- Joins a landing skid to a quadcopter's frame, and keeps the lower plate and two arm feet apart.
- Datum: x from the drone's centreline, y along it, z from the floor.
- Lower plate: 1.6 mm thick, top at z = 41, edge at x = 60, with 3.5 mm locating holes at (54, ±20).
- Arm feet: 7.4 mm across, ending at z = 56, at (52.0, ±38.5). M2.5 screws come up through the plate into them. The feet are lowered on blind during assembly.
- Skid: flat sheet whose inner face meets the floor at x = 90.5 and leans inward 27° from vertical. Its four 2.9 mm thread-forming screws sit at y = ±15, 38.1 and 57.3 mm up the slope, and reach 6.3 mm in.
- Landing load: 56 N upward at the skid's foot.
- Needed: 600 a year, used outdoors in the dry.

The two jobs give two shapes: a bar 15 mm high between plate and feet, and a wedge whose outer face lies at the skid's 27°. The landing load acts 30 mm outside the bar, so 1,700 N mm reach a root 46 mm wide and 15 mm high. That is about 1 MPa. Printing in nylon powder makes the slope, the pegs and the angled holes in one go without tooling.

Three pockets 9 mm deep lighten the bar; there the load twists it to about 10 MPa, which PA12 bears easily. Pegs of 3.1 mm drop into the plate's 3.5 mm holes with play for printing error. Low part-cups, 1.6 mm high and flared upward, guide the arm feet into place. The M2.5 screws pass through 2.9 mm holes. The skid screws cut their own thread in 2.3 mm pilots, 7.5 mm deep, which leaves room beyond their tips. The wedge reaches down past the plate with 0.3 mm clear of its edge.

The part in CadQuery (millimetres):

```python
"""Leg bracket. Spaces the bottom plate from two arm feet and carries a skid on its sloping face."""

import math
import cadquery as cq

BOARD = 1.6
BASE_Z = 41
FOOT_Z = 56
ROOT_SCREW_R = 64
FOOT_SCREW_Y = 9.5
FOOT_D = 7.4
BRACKET_PEGS, BRACKET_PEG_HOLE, PEG_H, PEG_PLAY = [(54, -20), (54, 20)], 3.5, 1.4, 0.4
FOOT_CUP = (8, 1.6)  # width and height of the half cups that lead the arms' feet onto a bracket
BAR_X, BAR_Y, WEDGE_Y, WEDGE_Z = (47.5, 60), 42.5, 23, 26
SKID_X = 90.5
SKID_SPLAY = 27
SKID_HOLES = [(u, v) for u in (-15, 15) for v in (38.1, 57.3)]

# The inner face of the skid: x along the runner, y up the leg, z outward.
slope = math.tan(math.radians(SKID_SPLAY))
outward = cq.Vector(math.cos(math.radians(SKID_SPLAY)), 0, math.sin(math.radians(SKID_SPLAY)))
skid_place = cq.Plane(origin=(SKID_X, 0, 0), xDir=(0, 1, 0), normal=outward)

# Where the root screws of the two arms, at 45 degrees, fall in the plan.
foot_x = (ROOT_SCREW_R + FOOT_SCREW_Y) * math.sqrt(0.5)
foot_y = (ROOT_SCREW_R - FOOT_SCREW_Y) * math.sqrt(0.5)

bar = (
    cq.Workplane("XY", origin=(BAR_X[0], 0, BASE_Z))
    .box(BAR_X[1] - BAR_X[0], 2 * BAR_Y, FOOT_Z - BASE_Z, centered=(False, True, False))
    .edges("|Z")
    .fillet(3)
)

inner = BAR_X[1] + 0.3
wedge = (
    cq.Workplane("XZ")
    .polyline([
        (BAR_X[1] - 1, FOOT_Z),
        (SKID_X - FOOT_Z * slope, FOOT_Z),
        (SKID_X - WEDGE_Z * slope, WEDGE_Z),
        (69, WEDGE_Z),
        (inner + 2, 32),
        (inner, BASE_Z - BOARD),
        (inner, BASE_Z),
        (BAR_X[1] - 1, BASE_Z),
    ])
    .close()
    .extrude(WEDGE_Y, both=True)
    .faces(cq.selectors.DirectionMinMaxSelector(outward))
    .edges("|Y")
    .fillet(1)
)

# lightening pockets
pockets = (
    cq.Workplane("YZ", origin=(BAR_X[0], 0, (BASE_Z + FOOT_Z) / 2))
    .rarray(22, 1, 3, 1)
    .rect(20, 10)
    .extrude(9)
    .edges("|X")
    .fillet(2)
)

# pegs with a lead-in, hanging from the base
pegs = (
    cq.Workplane("XY", origin=(0, 0, BASE_Z))
    .pushPoints(BRACKET_PEGS)
    .circle((BRACKET_PEG_HOLE - PEG_PLAY) / 2)
    .extrude(-PEG_H)
    .faces("<Z")
    .chamfer(0.4)
)

width, high = FOOT_CUP
foot = cq.Solid.makeCone(FOOT_D / 2 + 0.25, FOOT_D / 2 + 0.9, high, cq.Vector(foot_x, foot_y, FOOT_Z))
cup = (
    cq.Workplane("XY", origin=(foot_x, foot_y - 6, FOOT_Z))
    .box(width, 6 - 2.4, high, centered=(True, False, False))
    .cut(cq.Workplane(obj=foot))
)

foot_screws = (
    cq.Workplane("XY", origin=(0, 0, BASE_Z))
    .pushPoints([(foot_x, -foot_y), (foot_x, foot_y)])
    .circle(2.9 / 2)
    .extrude(FOOT_Z - BASE_Z)
)
skid_screws = cq.Workplane(skid_place).pushPoints(SKID_HOLES).circle(2.3 / 2).extrude(-7.5)

result = (
    bar.union(wedge)
    .cut(pockets)
    .union(pegs)
    .union(cup)
    .union(cup.mirror("XZ"))
    .cut(foot_screws)
    .cut(skid_screws)
)
```
